At each end of a crawler's two drive drums a plastic nose cone covers the arm that holds the axle. Something has to hold that cone to the arm: 400 pieces a year.

Datum is the arm's face against the axle, on the drum's axis, with z pointing outward. The arm's foot is 30 mm square and 15 mm thick, and the arm leaves it to one side, 16 mm wide. Four M4 screws on a 21 mm square come in from outside and go through the foot into the axle. Their heads may bear on your part. The cone has a 74 mm bore, 18 mm deep from z = 0, a slot for the arm, and seven radial M3 countersunk holes at z = 7, 45 degrees apart, with none over the arm. Its tip is at z = 65.

The tip may be knocked with 285 N from any side, in grit and sewage.

A cup that fits over the foot uses the four axle screws already there, so it adds no fixing of its own to the arm. I turn it from 6061 in two chuckings, mill the slot, tap the rim in a jig and anodise it.

Outside it is 73.8 mm, for the cone's 74 mm bore. The bore is 66 mm, which leaves a 3.9 mm rim: nearly eight turns of M3 thread. The slot is 16.4 mm wide for the 16 mm arm.

The web that the screws clamp is 3 mm thick. A sideways knock at the tip gives 285 x 50 = 14 N m at the foot, or about 204 N at each side of the rim. Over the 20 mm from rim to foot, on some 50 mm of width, that bends the web with roughly 55 MPa. The most loaded cone screw sees about 130 N.

The part in FreeCAD (millimetres):

```python
"""Cone carrier. A cup over the arm's foot, into whose rim the cone is screwed"""

from math import cos, radians, sin

import FreeCAD as App
import Part
from FreeCAD import Vector

CLEAR = {2: 2.4, 2.5: 2.9, 3: 3.4, 4: 4.5, 5: 5.5}
CONE_SCREW = 7
CONE_SCREWS = 7
CARRIER_D = 74
CARRIER_BORE = 66
CARRIER_WEB = 3
AXLE_BOLTS = 21
ARM_W = 16
ARM_T = 15


def corners_of(w, h):
    return [(s * w / 2, t * h / 2) for s in (-1, 1) for t in (-1, 1)]


def on_top(points, z):
    return [(Vector(x, y, z), Vector(0, 0, 1)) for x, y in points]


def radial(angles, r, z):
    """Places on a cylinder about z that look outward."""
    return [(Vector(r * cos(radians(a)), r * sin(radians(a)), z), Vector(cos(radians(a)), sin(radians(a)), 0)) for a in angles]


def half_section(points):
    """The section (radius, z) of a round piece, to revolve about z."""
    corners = [Vector(r, 0, z) for r, z in points]
    return Part.Face(Part.makePolygon(corners + corners[:1]))


def drilled(places, d, depth):
    """Drills to cut with, which stand 1 mm out of the mouth."""
    return [Part.makeCylinder(d / 2, depth + 1, mouth + up, -up) for mouth, up in places]


CONE_ANGLES = [360 / (CONE_SCREWS + 1) * (k + 1) for k in range(CONE_SCREWS)]

inner = CARRIER_BORE / 2
outer = CARRIER_D / 2 - 0.1
top = ARM_T + CARRIER_WEB

carrier = half_section([
    (inner, 1.5), (inner + 0.5, 1),
    (outer - 0.5, 1), (outer, 1.5),
    (outer, top - 0.8), (outer - 0.8, top),
    (8, top), (8, ARM_T), (inner, ARM_T),
]).revolve(Vector(0, 0, 0), Vector(0, 0, 1), 360)

slot = Part.makeBox(CARRIER_D / 2, ARM_W + 0.4, ARM_T, Vector(CARRIER_D / 4, -(ARM_W + 0.4) / 2, 0))
carrier = carrier.cut(slot).removeSplitter()

holes = drilled(on_top(corners_of(AXLE_BOLTS, AXLE_BOLTS), top), CLEAR[4], CARRIER_WEB)
holes += drilled(radial(CONE_ANGLES, CARRIER_D / 2, CONE_SCREW), 3, 8)
for hole in holes:
    carrier = carrier.cut(hole)

result = carrier.removeSplitter()
Part.show(result)
```
